If the steering of a driverless truck overruns, a pin on its steering gear must hit something solid. Design that stop; one serves each end of the travel, so 300 are needed a year.

Measure from the steering axis and the gear's top face:
- Pin: 12 mm diameter, at radius 134 mm, standing 17 mm above the gear.
- Gear: 153 mm outside radius. Its screw heads sweep out to radius 123 mm, 10 mm high.
- Mounting post: top face 3 mm above the gear, from 167 to 192 mm out and 60 mm long. The post begins 6 mm to one side of the radius on which the pin must stop. It takes two M10 screws, 179.5 mm out and 19 and 53 mm to that same side of the radius.
- Steering torque at the stop: 400 N m peak.
- The push on the pin must be square to its radius.

The pin brings 400 / 0.134 = 3.0 kN. I cut the stop from 12 mm S355 plate by laser, drill it in a jig and zinc plate it. Above the post's top 14 mm of pin remains, so 12 mm uses nearly all of it.

The striking edge runs parallel to the pin's radius and 6 mm beside it, which is half the pin's diameter. The pin therefore meets it squarely. The tip ends 127 mm from the axis: it backs the pin's full contact line and stays 4 mm outside the screw heads.

From the post the arm overhangs 33 mm to the pin. At the post it is 60 mm deep, so bending is only 3000 × 33 / (12 × 60² / 6) = 14 MPa. Two 11 mm holes, 34 mm apart, resist the twist. A hard hit may leave a shallow mark on the edge, acceptable on an end stop. Being flat, the part turns over to serve the other end.

The part in CadQuery (millimetres):

```python
"""Steering stop. Reaches over the gear's teeth; the stop pin meets its long edge squarely.

x runs out from the steering axis along the radius on which the pin stops. z = 0 is the middle of the plate, 9 mm above the gear's top face.
"""

import cadquery as cq

STOP_PIN_R = 134
STEER_STOP_T = 12
STOP_POST_X = (167, 192)
STOP_POST_W = 60
STEER_STOP_SCREWS = [(sum(STOP_POST_X) / 2, y) for y in (19, 53)]
CLEAR = {3: 3.4, 4: 4.5, 5: 5.5, 6: 6.6, 8: 9, 10: 11, 12: 13.5, 16: 17.5}

STOP_PIN_D = 12

(inner, outer), face, tip = STOP_POST_X, STOP_PIN_D / 2, STOP_PIN_R - 7

result = (
    cq.Workplane("XY")
    .polyline([(tip, face), (outer, face), (outer, face + STOP_POST_W), (inner, face + STOP_POST_W), (tip, face + 16)])
    .close()
    .extrude(STEER_STOP_T / 2, both=True)
    .edges("|Z and (not (>X or <Y))")
    .fillet(6)
    .edges("|Z and (>X or <Y)")
    .fillet(2)
    .faces(">Z")
    .workplane(origin=(0, 0, 0))
    .pushPoints(STEER_STOP_SCREWS)
    .hole(CLEAR[10])
)
```
